Inside the handle of a plasma torch, the supply hose must be joined to the copper gas tube that feeds the head with air and with 40 A at 30% duty. The tube is 6 mm outside and 4 mm inside, and stops 3 mm short of the hose's end. The hose measures 9 x 6 mm and holds a 6 mm² copper strand. A crimped ferrule, 11 mm outside with a 9.4 mm bore, begins 3 mm ahead of the hose's end and grips 12 mm of it. An insulating sleeve is shrunk over the joint, so the outside should have no step above 11 mm. Air at up to 6 bar needs at least the area of a 3 mm bore. One goes into each of 4,000 torches a year.

Both the tube and the strand are soldered, so brass suits, and every surface but the cross hole runs round one axis, so I turn it.

The head end is 11 mm across and 5 mm long, level with the ferrule, so the shrunk sleeve lies smooth. Its 6.1 mm socket takes the tube with 0.05 mm all round for solder. Next comes a 9.4 mm seat, 3 mm long, for the ferrule, then the 6.5 mm tail with two shallow grooves for the hose.

A thinner barrel, 4.8 mm across, ends 23 mm inside the hose, and the strand is soldered in there. Air arrives between hose and barrel and enters by a 2.5 mm cross hole, 14.5 mm from the hose's end. That leaves about 7 mm of barrel for solder beyond the hole. The bore is 3.5 mm.

The model, in build123d:

```python
"""Torch nipple. The torch's end of the air and power hose, soldered on the gas tube; z = 0 is the hose's end."""

from math import radians, tan
from build123d import *

NIPPLE_BORE = 3.5
FERRULE_D = 11
FERRULE_BORE = 9.4
FERRULE_SEAT = 3
HOSE_TAIL_D = 6.5
HOSE_TAIL_L = 12
TAIL_GROOVES, TAIL_GROOVE_W, TAIL_GROOVE_H = (3, 7), 1.5, 0.35
BARREL_D, BARREL_END, BARREL_VENT, BARREL_VENT_Z = 4.8, 23, 2.5, 14.5
TUBE_SOCKET = 6.1
TUBE_LAP = 5
X, Y, Z = Vector(1, 0, 0), Vector(0, 1, 0), Vector(0, 0, 1)
CUT = Mode.SUBTRACT
STANDING = (Align.CENTER, Align.CENTER, Align.MIN)


def outline(points, plane=Plane.XY):
    """A closed outline; a corner (u, v, r) is rounded to r."""
    with BuildSketch(plane) as sketch:
        Polygon(*[p[:2] for p in points], align=None)
        for u, v, r in (p for p in points if len(p) == 3):
            fillet(sketch.vertices().sort_by_distance((u, v, 0))[0], r)
    return sketch.sketch


def oblong(u0, u1, v0, v1, r=0):
    """The corners of a rectangle, rounded to r."""
    return [(u, v, r) if r else (u, v) for u, v in ((u0, v0), (u1, v0), (u1, v1), (u0, v1))]


def turned(points, mode=Mode.ADD):
    """Revolves a half section of (radius, z) about z."""
    revolve(outline(points, Plane.XZ), Axis.Z, mode=mode)


def at(point, way=Z, across=None):
    """The place whose z runs along way, and whose x along across."""
    way = Vector(way).normalized()
    return Plane(origin=Vector(point), x_dir=across or (Y if abs(way.X) > 0.999 else X - way * way.X), z_dir=way).location


def rod(d, start, length, way=Z, mode=Mode.ADD, draft=0):
    """A round boss or pin from start (a point, or a height on the axis) along way."""
    with Locations(at((0, 0, start) if isinstance(start, (int, float)) else start, way)):
        if draft:
            Cone(d / 2, d / 2 - length * tan(radians(draft)), length, align=STANDING, mode=mode)
        else:
            Cylinder(d / 2, length, align=STANDING, mode=mode)


def drill(d, start, depth, way=Z, draft=0):
    rod(d, start, depth, way, CUT, draft)


def hose_tail(shoulder):
    """A nipple's seat for the ferrule, and the grooved tail that the hose is pushed on up to the shoulder.

    The hose's copper strand is soldered in the barrel at the tip; the air arrives round the strand and enters by the cross hole.
    """
    r, seat, tip, mouth = HOSE_TAIL_D / 2, shoulder - FERRULE_SEAT, shoulder + HOSE_TAIL_L, shoulder + BARREL_END
    turned([(0, seat), (FERRULE_BORE / 2, seat), (FERRULE_BORE / 2, shoulder), (r, shoulder), (r, tip - 1.5), (BARREL_D / 2, tip), (BARREL_D / 2, mouth), (0, mouth)])
    for z in TAIL_GROOVES:
        turned(oblong(r - TAIL_GROOVE_H, r + 1, shoulder + z, shoulder + z + TAIL_GROOVE_W), CUT)
    drill(BARREL_VENT, (0, -r, shoulder + BARREL_VENT_Z), HOSE_TAIL_D, Y)


foot = -FERRULE_SEAT - TUBE_LAP
with BuildPart() as part:
    rod(FERRULE_D, foot, TUBE_LAP)
    hose_tail(0)
    drill(NIPPLE_BORE, foot, BARREL_END - foot)
    drill(TUBE_SOCKET, foot, TUBE_LAP)

result = part.part
```
